Two upright plates carry the switching mechanism in the middle pole of a circuit breaker. This is the lower one.

- Positions (along, up) in mm: from the crossbar's axis toward the load end, and from the base's floor.
- Inner face 17 from the pole's middle; the case wall is at 19.7. Room: -73.8 to 35 along, 78 up.
- At the line-end foot, cheeks of the base stand on the floor and reach 7.9 from the pole's middle.
- Pins of 4 mm: cradle (-52, 58), toggle (-28, 30), latch (29.5, 28), spring post (9, 28), spacers (-60.7, 46.5), (-52.1, 37.8) and (29.5, 39.5).
- A cross piece's tab, 6 wide and 3 thick, middle at -55, underside 65.6 up.
- The crossbar, 24 in diameter at (0, 6), runs through all poles and is in place first.
- A 4 mm arm pin is pushed in sideways at (-38.7, 26), through the second plate, and ends 0.5 short of this one.
- M4 threads in the floor at -68 and 21.3, 12.2 from the pole's middle.
- The toggle's pin loads the plate with up to 460 N.
- 2,000 a year.

All pins but the spring post have to line up with the second plate, and only 2,000 are needed a year. I cut the plate by laser from 2 mm DC01, bend its feet, ream the pin holes and zinc it. At the toggle's pin the pressure is 460 / (4 x 2) = 58 MPa, which mild steel carries.

The crossbar cannot be threaded through, since it spans all poles. The plate therefore has a notch 26 wide, open at the bottom, that drops over the 24 bar with 1 to spare at the sides and on top.

Outside the plate only 0.7 is left to the case wall, so both feet turn inward. Each is 11 long and has a 4.5 hole for an M4 screw. They end 8.4 from the pole's middle, which leaves 0.5 to the base's cheeks.

The second plate needs a 6 hole, 1 clear all round, to let the arm pin through. This plate has it too, so that one blank serves both. The cross piece's tab has a slot of 6.2 x 3.2.

The part in build123d (millimetres):

```python
"""Lower frame plate.

X runs toward the load end, with the crossbar's axis at 20; Z runs up, with the base's floor at 14; Y = 0 is the pole's middle."""

from math import acos, atan2, cos, degrees, dist, radians, sin
from build123d import *

CUT = Mode.SUBTRACT
XY, YZ, XZ = Plane.XY, Plane.YZ, Plane.XZ


def span(size, middle=0):
    return middle - size / 2, middle + size / 2


def turned(point, about, angle):
    """A point of a plane, turned about another."""
    x, y, a = point[0] - about[0], point[1] - about[1], radians(angle)
    return about[0] + x * cos(a) - y * sin(a), about[1] + x * sin(a) + y * cos(a)


def polar(start, length, angle):
    return turned((start[0] + length, start[1]), start, angle)


def heading(a, b):
    return degrees(atan2(b[1] - a[1], b[0] - a[0]))


RUN = 0.1
CLEAR_M4 = 4.5
LEDGE = 14  # the floor that carries bars and frame
ARM_H = 10
WIPE = 3  # degrees that an arm gives once its contacts touch
CROSSBAR_AT, OPENING = (20, 20), 18
CROSSBAR_D = 24  # at a peak of 52 kA an outer arm, blown open, twists it with 11 MPa and bends it with 33
ARM_SHUT = (-23, 27)
ARM_AT = turned(ARM_SHUT, CROSSBAR_AT, -OPENING)
SHAFT_D = 6
PIN_D = 4
POST_AT = (29, 42)
CRADLE_AT = (-32, 72)
CRADLE_TRIP = 19
CRADLE_BACK = [(-47, 67, 1), (-47, 75, 3), (-32, 79, 6), (-16, 73.5, 2), (-12.5, 77.3, 3), (-4.5, 77.3, 4.5), (-4.5, 65.2, 3)]  # from its tail over both pivots
LATCH_AT = (49.5, 42)
LATCH_STOP = polar(LATCH_AT, 11.5, 90)


def knee_under(link_pin):
    """Where the links meet while the contacts are open."""
    reach = dist(link_pin, ARM_AT)
    return polar(link_pin, UPPER_LINK, heading(link_pin, ARM_AT) + degrees(acos((UPPER_LINK**2 + reach**2 - LOWER_LINK**2) / (2 * UPPER_LINK * reach))))


UPPER_LINK, LOWER_LINK = 28, 20.2
LINK_AT = (-9, 73)
LINK_TRIPPED = turned(LINK_AT, CRADLE_AT, CRADLE_TRIP)
HORN_L = 11.5
HORN_ANGLE = -86
HORN_W = 5.5
HORN_TRIPPED = polar(LINK_TRIPPED, HORN_L, heading(LINK_TRIPPED, knee_under(LINK_TRIPPED)) + HORN_ANGLE)
KICKER_X = (-39.5, -30.5)
KICKER_H = HORN_TRIPPED[1] + HORN_W / 2 + 0.03
KICKER_T = 3
KICKER_TAB = 6
FRAME_T, FRAME_Y = 2, 17
FRAME_FEET, FRAME_FOOT_L = (-48, 41.3), 11
FRAME_TOE = 8.4
FRAME_SCREW_Y = 12.2
FRAME_ROOT, FRAME_NOTCH_H, FRAME_NOTCH_R = 19, 33, 12
FRAME_FRONT, FRAME_INSTEP = -46, (24, 32)  # its front edge stands back from the arc chamber
FRAME_END, FRAME_DIP, FRAME_CREST = (54.5, 58.5), (5, 54), (-28, 86)
CRADLE_STOP = turned((CRADLE_AT[0] - 12, CRADLE_BACK[0][1] - SHAFT_D / 2 - 0.05), CRADLE_AT, CRADLE_TRIP)  # under the cradle's tail
ARM_STOP = turned((ARM_AT[0] - 16, ARM_AT[1] + (ARM_H + SHAFT_D) / 2 + 0.02), ARM_AT, WIPE - OPENING)  # the middle arm opens against it
HANDLE_AT = (-8, 44)


def level(plane, at):
    """The plane, moved to a coordinate of the axis that it is square to."""
    return plane.offset(at * sum(plane.z_dir))


def pull(sketch, plane, ends, mode, taper=0):
    way = plane.z_dir * sum(plane.z_dir) * (1 if ends[1] > ends[0] else -1)
    faces = [f if f.normal_at().dot(way) > 0 else -f for f in sketch.faces()]
    extrude(faces, abs(ends[1] - ends[0]), dir=way, taper=taper, mode=mode)


def plate(corners, ends, plane=XY, mode=Mode.ADD, taper=0):
    """Extrudes an outline; a corner's third number is its radius."""
    if sum(a[0] * b[1] - a[1] * b[0] for a, b in zip(corners, corners[1:] + corners[:1])) < 0:
        corners = corners[::-1]
    with BuildSketch(level(plane, ends[0])) as sketch:
        with BuildLine():
            Polyline([c[:2] for c in corners], close=True)
        make_face()
        for c in corners:
            if len(c) > 2 and c[2]:
                fillet(sketch.vertices().sort_by_distance((*c[:2], 0))[0], c[2])
    pull(sketch.sketch, plane, ends, mode, taper)


def block(xs, ys, ends, mode=Mode.ADD, taper=0, r=0, plane=XY):
    plate([(xs[0], ys[0], r), (xs[1], ys[0], r), (xs[1], ys[1], r), (xs[0], ys[1], r)], ends, plane, mode, taper)


def rounds(centres, d, ends, plane=XY, mode=Mode.ADD, taper=0):
    with BuildSketch(level(plane, ends[0])) as sketch:
        with Locations(*centres):
            Circle(d / 2)
    pull(sketch.sketch, plane, ends, mode, taper)


def holes(centres, d, ends, plane=XY, taper=0):
    rounds(centres, d, ends, plane, CUT, taper)


def beside(line, distance):
    """The corners of a line that runs so far to the left of another, each with the angle that it turns by."""
    ways = [heading(a, b) for a, b in zip(line, line[1:])]
    bends = [(after - before + 180) % 360 - 180 for before, after in zip(ways[:1] + ways, ways + ways[-1:])]
    return [(polar(point, distance / cos(radians(bend / 2)), before + bend / 2 + 90), bend) for point, before, bend in zip(line, ways[:1] + ways, bends)]


def fold(middle, t, r, ends, plane, mode=Mode.ADD, taper=0):
    """Sheet of thickness t along a middle line, bent with the inside radius r."""
    left, right = ([(*point, 0 if abs(bend) < 0.01 else r if bend * side > 0 else r + t) for point, bend in beside(middle, side)] for side in span(t))
    plate(left + right[::-1], ends, plane, mode, taper)


SPACERS = [CRADLE_STOP, ARM_STOP, LATCH_STOP]
FRAME_PIVOTS = [CRADLE_AT, LATCH_AT, HANDLE_AT, POST_AT, *SPACERS]
hand = -1

mid, foot, root = hand * (FRAME_Y + FRAME_T / 2), LEDGE + FRAME_T / 2, FRAME_ROOT
left, right, (before, after) = FRAME_FEET[0] - FRAME_FOOT_L / 2, FRAME_END[0], span(CROSSBAR_D + 2, CROSSBAR_AT[0])
notch = [(before, root), (before, FRAME_NOTCH_H, FRAME_NOTCH_R), (after, FRAME_NOTCH_H, FRAME_NOTCH_R), (after, root)]
top = [(*FRAME_END, 4), (*FRAME_DIP, 10), (*FRAME_CREST, 4), (FRAME_FRONT, FRAME_CREST[1], 6), (FRAME_FRONT, FRAME_INSTEP[1], 6), (left, FRAME_INSTEP[0], 3)]
with BuildPart() as cheek:
    plate([(left, root), *notch, (right, root, 2), *top], span(FRAME_T, mid), XZ)
    for x in FRAME_FEET:
        fold([(mid, root), (mid, foot), (hand * FRAME_TOE, foot)], FRAME_T, 1, span(FRAME_FOOT_L, x), YZ)
    holes([(x, hand * FRAME_SCREW_Y) for x in FRAME_FEET], CLEAR_M4, span(FRAME_T, foot))
    holes(FRAME_PIVOTS, PIN_D, span(FRAME_T, mid), XZ)
    block(span(KICKER_TAB + 2 * RUN, sum(KICKER_X) / 2), (KICKER_H - 2 * RUN, KICKER_H + KICKER_T), span(FRAME_T, mid), CUT, plane=XZ)
    holes([ARM_AT], SHAFT_D, span(FRAME_T, mid), XZ)  # as in the second plate, where the middle arm's pin goes in

result = cheek.part
```
